A motor lead, 5.5 mm thick, runs through an open-topped channel in an aluminium carriage, and its connections inside must not feel a tug from the cable chain. This piece grips the lead there. Outside, between this piece and the chain, a screwed nylon P-clip on the carriage also holds the lead. Taking the lead's axis as datum, the channel is 8.5 mm wide, its floor lies 4.5 mm below and its top edge 6.5 mm above; it is straight and of this depth for 6.5 mm. One end of the lead is already potted when the piece goes in from above. Guide grease may reach it, and the carriage runs warm. The need is 500 a year.

The lead is already in the channel, so the grip has to be a saddle, open below, that pushes down over it. NBR stands the grease. At 500 a year a mould isn't worth its price, and the shape is a flat profile, so it is laser cut from 5 mm sheet.

The saddle is 9.2 mm wide in an 8.5 mm channel. The walls press each 1.85 mm leg 0.35 mm inward onto the jacket, and that squeeze keeps the saddle in place without a screw. Its grip on the lead is slight: NBR of about 5 MPa, squeezed by 19%, presses with 0.95 MPa on some 15 mm² a leg, which is 14 N, and two legs at a friction of 0.5 hold about 14 N. With grease, at 0.1, about 3 N is left. So the saddle alone can't keep a hard tug from the connections: the P-clip outside has to take it, and must be screwed down on the lead before the chain is connected. The arch has the lead's own 5.5 mm width. At 9 mm high, the saddle stands on the channel's floor and ends 2 mm below its top edge.

The model, in build123d:

```python
"""Grommet. A rubber saddle about the motor lead; the channel (duct) squeezes its legs onto the jacket.

The origin is on the lead's axis, with y up and z along the lead. LEAD_Z and DUCT_Z are the heights of that axis
and of the channel's floor above the machine's underside; only their difference counts here.
"""

from build123d import *

LEAD_D = 5.5
LEAD_Z = 65
DUCT_Z = 60.5
GROMMET_W = 9.2
GROMMET_H = 9
GROMMET_L = 5

with BuildPart() as grommet:
    with BuildSketch():
        with Locations((0, DUCT_Z - LEAD_Z)):
            Rectangle(GROMMET_W, GROMMET_H, align=(Align.CENTER, Align.MIN))
            SlotCenterToCenter(2 * (LEAD_Z - DUCT_Z), LEAD_D, rotation=90, mode=Mode.SUBTRACT)
    extrude(amount=GROMMET_L)

result = grommet.part
```
